Along each side of a robot's deck, a beam holds the deck's top plate above its base plate. Datum is the base plate's upper face on the robot's centre, x lengthwise, y outward. The top plate's underside is at 133 mm. M6 screws come down through it at y 189, x -172, -124, 124 and 172; the last pair also holds a tall door post, on either side at the same x. When someone tugs at the door, one of these screws pulls up with 200 N. Parts on the base plate reach out to y 142, and the deck's outer skin begins at y 241. Cables and a fitter's hand must get through between the plates. With two in each robot, 120 are made a year.

The foot's screws are driven from above, so I choose a Z section: its head points the other way and leaves them open to a driver. It is 2 mm DC01, laser-cut, bent twice and zinc-plated, 430 mm long and 133 mm high. The foot points inward and stops at y 143; four M5 screws hold it. At y 142, where the parts on the base plate end, it would leave no gap for the tolerances of cutting, bending and screw holes; now it has 1 mm. The head points outward to y 204 and carries pressed-in M6 nuts, since 2 mm is too thin for a thread.

A screw's 200 N acts 15 mm from the web. Spread over the 48 mm between two screws, that gives 3,000 / 32 = 94 MPa in the head, where DC01 can be counted on for 140. The foot does need the top plate's help: its screws lie 31 mm from the pull, and alone it would see up to 6,200 / 32 = 194 MPa. But the top plate, held sideways by a cross beam at each end of the deck, keeps the head from swinging inward. That takes some 36 N at a height of 131 mm, and leaves 6,200 - 4,700 = 1,500 N mm at the foot's screws, half of what the head bears.

Three windows in the web, 96 × 70 mm with 20 mm corners, pass cables and a hand. Left sharp, their laser-cut edges would cut both: on both faces of the flat blank, the edges of windows and outline are broken by about 0.3 mm with a hand tool, before it is bent. Tumbling won't do: it would also round the holes for the pressed-in nuts, which need sharp edges to grip. Holes and windows are symmetrical about the middle, so a beam turned end for end serves the other side.

CAD program (CadQuery, mm):

```python
"""Long beam, where it stands in the robot: z counts from the ground, and the base plate's upper face is at z = 399."""

import cadquery as cq

TOP_Z = 372
TOP_T = 6
BAR_H = 15
DECK_TOP = 535
ADAPTER_Z = TOP_Z + TOP_T + BAR_H
ADAPTER_T = 6
DECK_TOP_T = 3
DECK_FLOOR, DECK_UNDER = ADAPTER_Z + ADAPTER_T, DECK_TOP - DECK_TOP_T
BEAM_X, BEAM_Y, BEAM_FLANGE, BEAM_T = (-215, 215), 172, 32, 2
BEAM_FOOT_Y = 143  # 1 mm clear of the parts on the base plate
EDGE_BREAK = 0.3  # by hand, on both faces of the flat blank
CLEAR = {3: 3.4, 4: 4.5, 5: 5.5, 6: 6.6}
CLINCH_HOLE = {3: 4.2, 4: 5.4, 5: 6.4, 6: 8.7}

LONG_BEAM_FOOT = [(x, BEAM_Y - 14) for x in (-190, -60, 60, 190)]
BEAM_HEAD_Y, BEAM_HEAD_X, PORTAL_SCREW_X = BEAM_Y + 17, (-172, -124), (124, 172)

# Folded sheet: the bends have the inner radius BEAM_T.
beam = (
    cq.Workplane("YZ", origin=(BEAM_X[0], 0, 0))
    .moveTo(BEAM_FOOT_Y, DECK_FLOOR)
    .lineTo(BEAM_Y - BEAM_T, DECK_FLOOR)
    .tangentArcPoint((2 * BEAM_T, 2 * BEAM_T))
    .lineTo(BEAM_Y + BEAM_T, DECK_UNDER - 2 * BEAM_T)
    .tangentArcPoint((BEAM_T, BEAM_T))
    .lineTo(BEAM_Y + BEAM_FLANGE, DECK_UNDER - BEAM_T)
    .lineTo(BEAM_Y + BEAM_FLANGE, DECK_UNDER)
    .lineTo(BEAM_Y + 2 * BEAM_T, DECK_UNDER)
    .tangentArcPoint((-2 * BEAM_T, -2 * BEAM_T))
    .lineTo(BEAM_Y, DECK_FLOOR + 2 * BEAM_T)
    .tangentArcPoint((-BEAM_T, -BEAM_T))
    .lineTo(BEAM_FOOT_Y, DECK_FLOOR + BEAM_T)
    .close()
    .extrude(BEAM_X[1] - BEAM_X[0])
)

# cable ways
windows = (
    cq.Workplane("XZ", origin=(0, BEAM_Y + 10, 0))
    .pushPoints([(x, 465) for x in (-148, 0, 148)])
    .rect(96, 70)
    .extrude(20)
    .edges("|Y")
    .fillet(20)
)
beam = beam.cut(windows)

# The edges of windows and outline are broken; round holes stay square, for the nuts that clinch in them.
beam = (
    beam.faces("<X or >X or <Y or >Y")
    .edges()
    .filter(lambda e: e.Length() > 1.1 * BEAM_T)
    .chamfer(EDGE_BREAK)
)
beam = (
    beam.edges(cq.selectors.BoxSelector((-200, BEAM_Y - 1, 429), (200, BEAM_Y + BEAM_T + 1, 501), boundingbox=True))
    .filter(lambda e: e.Length() > 1.1 * BEAM_T)
    .chamfer(EDGE_BREAK)
)

foot_holes = (
    cq.Workplane("XY", origin=(0, 0, DECK_FLOOR))
    .pushPoints(LONG_BEAM_FOOT)
    .circle(CLEAR[5] / 2)
    .extrude(BEAM_T)
)
head_holes = (
    cq.Workplane("XY", origin=(0, 0, DECK_UNDER - BEAM_T))
    .pushPoints([(x, BEAM_HEAD_Y) for x in BEAM_HEAD_X + PORTAL_SCREW_X])
    .circle(CLINCH_HOLE[6] / 2)
    .extrude(BEAM_T)
)

result = beam.cut(foot_holes).cut(head_holes)
```
